The front shell of a hand-set digital gauge holds display, keys and cell drawer and clamps the circuit board. Heights count from the board's front face, x and y from the face's centre.

Four 1.7 mm self-tapping screws come through the board at (±11.8, ±8.8) and reach 4.9 mm up. Round the 1.6 mm thick board, the body's ring (r = 17.35) ends at -0.2 and its face lies at -1.9. The glass, 30 x 12.5 x 2 mm, is centred at y = -0.45 with its back at 5.0; 26 x 9 mm, centred at y = 0.2, must show, under a 0.5 mm clear panel. Three keys reach 10.5: one 4.3 x 3.7 mm at y = -10.85, and a tapered one, about 5 x 3.3 mm, on each side, from x = ±3.6 outward with its upper edge at y = -9. Their 0.8 mm mat, from y = -6.9 to -14.7, must be held down. An upright connector stands against the mat's upper edge. The cell drawer, 19.5 mm wide and 4.4 mm high, enters from the top. Beyond y = 13.4 it widens to 23.6 mm and reaches back to -1.7, to shut the mouth.

The face may be 42 mm across. Fingers are oily; 20,000 a year.

Ribs, posts and openings in one light shell suit injection-moulded ABS at this volume. Walls are 1.5 mm, but 1.05 mm where the rim laps over the body's ring, and the face is 37 mm across.

All inner features point to the rear. The drawer's slot is open on that side too, so the mould opens straight, without a slide.

Four 3.5 mm posts with 1.4 mm pilot holes press on the board. The rim laps 1.5 mm over the body's ring against dust but stays 0.2 mm off the body's face, so the screws clamp the board and not the rim. Ribs locate the glass with 0.2 mm of play. Two more stop 0.7 mm above the board and squeeze the mat by 0.1 mm; the upper one also backs the connector.

The clear panel lies flush in a 0.5 mm recess, which leaves 1 mm of face beneath. Round the keys the face rises by 0.7 mm, so they stand only 1.3 mm out. Eight grooves on each side give fingers a grip.

The part in CadQuery (millimetres):

```python
"""Housing. z = 0 is the axis of the gauge's spindle, 6.6 mm behind the board's front face; z points to the user."""

import math
import cadquery as cq

DRAFT = 1
ROOT_R = 0.4
CARRIER_Z, SCALE_T, SENSOR_GAP, BOARD_T, LCD_GAP, LCD_T, WALL = 3.8, 0.8, 0.2, 1.6, 5, 2, 1.5
SCALE_BED = 0.2  # epoxy under the gauge's measuring scale, which lies behind the board
BOARD_BACK = CARRIER_Z + SCALE_BED + SCALE_T + SENSOR_GAP
BOARD_Z = BOARD_BACK + BOARD_T
LCD_Z = BOARD_Z + LCD_GAP
CEILING_Z = LCD_Z + LCD_T
FACE_Z = CEILING_Z + WALL
BODY_FRONT = 4.7
SPIGOT_R = 17.35
SPIGOT_PLAY = 0.1
CASE_SCREWS = [(sx * 11.8, sy * 8.8) for sx in (1, -1) for sy in (1, -1)]
BEZEL_R, BEZEL_EDGE, BEZEL_DRAFT = 18.5, 1.2, 2
RIM_Z = BODY_FRONT + 0.2  # the rim closes on the spigot, not on the body's face, so that the screws clamp the board
PANEL_R, PANEL_W, PANEL_Y, PANEL_CORNER, PANEL_GAP = 16.4, 29.2, -6, 1.6, 0.2
PANEL_T = 0.5
VIEW_W, VIEW_H, VIEW_Y, VIEW_CORNER = 26.2, 9, 0.2, 0.7
GROOVES, GROOVE_PITCH, GROOVE_Y, GROOVE_R, GROOVE_DEPTH = 8, 1.8, 1.2, 0.75, 0.4
ISLAND_R, ISLAND_Y, ISLAND_H, ISLAND_BEVEL, ISLAND_CORNER, ISLAND_SLOPE = 15.8, -7.2, 0.7, 1.4, 1, 35
RIB, POST_D, PILOT_D = 1.2, 3.5, 1.4
LCD_W = 30
LCD_H = 12.5
LCD_Y = -0.45
LCD_PLAY = 0.2
MAT_TOP = LCD_Y - LCD_H / 2 - LCD_PLAY
KEY_W = 4.3
KEY_H = 3.7
KEY_TOP = -9
KEY_CORNER = 0.5
KEY_GAP = 0.2
SIDE_KEY_X, SIDE_KEY_TIP, SIDE_KEY_H, SIDE_KEY_NOSE, SIDE_KEY_BOW = 3.6, 9.8, 3.3, 0.7, 0.45  # the tip before it is rounded
MAT_H = 7.8
MAT_T = 0.8
CELL_T = 3.2
CELL_LIFT = 1.1
DRAWER_W = 18.2
DRAWER_PLAY = 0.2
BARB = 0.65
BRIDGE_Y = -1.7
BRIDGE_L = 8.2
BRIDGE_H = CELL_LIFT + CELL_T
PLUG_W = DRAWER_W + 2 * BARB
MOUTH_Y = 13.4
MOUTH_PLAY = 0.1
TRACK_Y = BRIDGE_Y + BRIDGE_L + 0.5  # where the drawer's guide ribs end
LIP_Z = BOARD_Z + BRIDGE_H + 0.1


def level(z, y=0):
    return cq.Workplane("XY", origin=(0, y, z))


def web(x, y, d, wall_r):
    """A boss that runs out into a round wall."""
    reach = wall_r - math.hypot(x, y)
    return (
        cq.Workplane(cq.Plane((x, y, CEILING_Z), (x, y, 0), (0, 0, 1)))
        .moveTo(0, -d / 2)
        .lineTo(reach, -d / 2)
        .lineTo(reach, d / 2)
        .lineTo(0, d / 2)
        .threePointArc((-d / 2, 0), (0, -d / 2))
        .close()
        .extrude(BOARD_Z - CEILING_Z, taper=DRAFT / 2)
    )


def panel_outline(more=0):
    return (
        cq.Sketch()
        .circle(PANEL_R + more)
        .push([(0, PANEL_Y - more + PANEL_R)])
        .rect(PANEL_W + 2 * more, 2 * PANEL_R, mode="i")
        .reset()
        .vertices()
        .fillet(PANEL_CORNER + more)
    )


def key_openings(more):
    depth = WALL + ISLAND_H
    corner, tip, heel = (SIDE_KEY_X, KEY_TOP), (SIDE_KEY_TIP, KEY_TOP), (SIDE_KEY_X, KEY_TOP - SIDE_KEY_H)
    side = (
        level(CEILING_Z)
        .moveTo(*heel)
        .lineTo(*corner)
        .lineTo(*tip)
        .sagittaArc(heel, SIDE_KEY_BOW)
        .close()
        .val()
    )
    side = side.fillet2D(KEY_CORNER, cq.Workplane(obj=side).vertices("<X").vals())
    side = side.fillet2D(SIDE_KEY_NOSE, cq.Workplane(obj=side).vertices(">X").vals())
    sides = (
        level(CEILING_Z)
        .newObject(side.offset2D(more))
        .toPending()
        .extrude(depth)
        .mirror("YZ", union=True)
    )
    middle = (
        level(CEILING_Z, KEY_TOP - KEY_H / 2)
        .rect(KEY_W + 2 * more, KEY_H + 2 * more)
        .extrude(depth)
        .edges("|Z")
        .fillet(KEY_CORNER + more)
    )
    return sides.union(middle)


def bezel():
    """The housing's outer body."""
    return (
        level(RIM_Z)
        .circle(BEZEL_R)
        .extrude(FACE_Z - RIM_Z, taper=BEZEL_DRAFT)
        .faces(">Z")
        .edges()
        .fillet(BEZEL_EDGE)
    )


def drawer_slot():
    half_w, track_y, far_y = PLUG_W / 2 + DRAWER_PLAY, TRACK_Y - DRAWER_PLAY, MOUTH_Y + BEZEL_R
    return (
        level(RIM_Z)
        .polyline([
            (-half_w, track_y),
            (half_w, track_y),
            (half_w, MOUTH_Y),
            (BEZEL_R, MOUTH_Y),
            (BEZEL_R, far_y),
            (-BEZEL_R, far_y),
            (-BEZEL_R, MOUTH_Y),
            (-half_w, MOUTH_Y),
        ])
        .close()
        .extrude(LIP_Z + MOUTH_PLAY - RIM_Z, taper=DRAFT)
    )


def key_island():
    outline = (
        cq.Sketch()
        .circle(ISLAND_R)
        .push([(0, ISLAND_Y - ISLAND_R)])
        .rect(2 * ISLAND_R, 2 * ISLAND_R, mode="i")
        .reset()
        .vertices()
        .fillet(ISLAND_CORNER)
    )
    top, foot = (ISLAND_R - ISLAND_BEVEL, FACE_Z + ISLAND_H), (ISLAND_R - 0.1, FACE_Z)
    dome = (
        cq.Workplane("XZ")
        .moveTo(0, FACE_Z)
        .lineTo(0, top[1])
        .lineTo(*top)
        .sagittaArc(foot, 0.08)
        .close()
        .revolve(360, (0, 0, 0), (0, 1, 0))
    )
    return level(FACE_Z).placeSketch(outline).extrude(ISLAND_H, taper=ISLAND_SLOPE).intersect(dome)


lcd_w, lcd_h = LCD_W + 2 * LCD_PLAY, LCD_H + 2 * LCD_PLAY

cavity = (
    level(RIM_Z)
    .circle(BEZEL_R - WALL)
    .extrude(CEILING_Z - RIM_Z, taper=BEZEL_DRAFT)
    .faces(">Z")
    .edges()
    .fillet(ROOT_R)
)
housing = bezel().union(key_island()).cut(cavity)

# rebate for the body's spigot
housing = housing.cut(level(RIM_Z).circle(SPIGOT_R + SPIGOT_PLAY).extrude(BOARD_Z - RIM_Z, taper=DRAFT))

# ribs that guide the drawer from the mouth to the cell's contact bridge on the board
guides = (
    level(CEILING_Z, TRACK_Y + BEZEL_R / 2)
    .rarray(PLUG_W + RIB, 1, 2, 1)
    .rect(RIB, BEZEL_R)
    .extrude(BOARD_Z - CEILING_Z, taper=DRAFT / 2)
    .intersect(level(CEILING_Z).circle(BEZEL_R - WALL + 0.4).extrude(BOARD_Z - CEILING_Z))
)
housing = housing.union(guides).cut(drawer_slot())

# screw posts
for x, y in CASE_SCREWS:
    housing = housing.union(web(x, y, POST_D, BEZEL_R - WALL + 0.4))

# ribs that press the key mat on the board
for y, length in [
    (MAT_TOP - RIB / 2, 2 * CASE_SCREWS[0][0]),
    (MAT_TOP - MAT_H + RIB / 2, 2 * SIDE_KEY_X),
]:
    housing = housing.union(
        level(CEILING_Z, y).rect(length, RIB).extrude(BOARD_Z + MAT_T - 0.1 - CEILING_Z, taper=DRAFT / 2)
    )

# ribs round the display
housing = housing.union(
    level(CEILING_Z, LCD_Y + (lcd_h + RIB) / 2).rect(DRAWER_W - 2, RIB).extrude(-LCD_T)
).union(
    level(CEILING_Z, LCD_Y).rarray(lcd_w + 2, lcd_h / 2, 2, 2).rect(2, RIB).extrude(-LCD_T)
)

pilots = (
    level(BOARD_Z)
    .pushPoints(CASE_SCREWS)
    .circle(PILOT_D / 2)
    .extrude(CEILING_Z - BOARD_Z, taper=DRAFT / 2)
)
panel = level(FACE_Z).placeSketch(panel_outline(PANEL_GAP)).extrude(-PANEL_T)
view = (
    level(CEILING_Z, VIEW_Y)
    .rect(VIEW_W, VIEW_H)
    .extrude(WALL + ISLAND_H)
    .edges("|Z")
    .fillet(VIEW_CORNER)
)
housing = housing.cut(pilots).cut(panel).cut(view).cut(key_openings(KEY_GAP))

# grip grooves
grooves = (
    cq.Workplane("YZ", origin=(0, GROOVE_Y, FACE_Z + GROOVE_R - GROOVE_DEPTH))
    .rarray(GROOVE_PITCH, 1, GROOVES, 1)
    .circle(GROOVE_R)
    .extrude(BEZEL_R, both=True)
)
result = housing.cut(grooves)
```
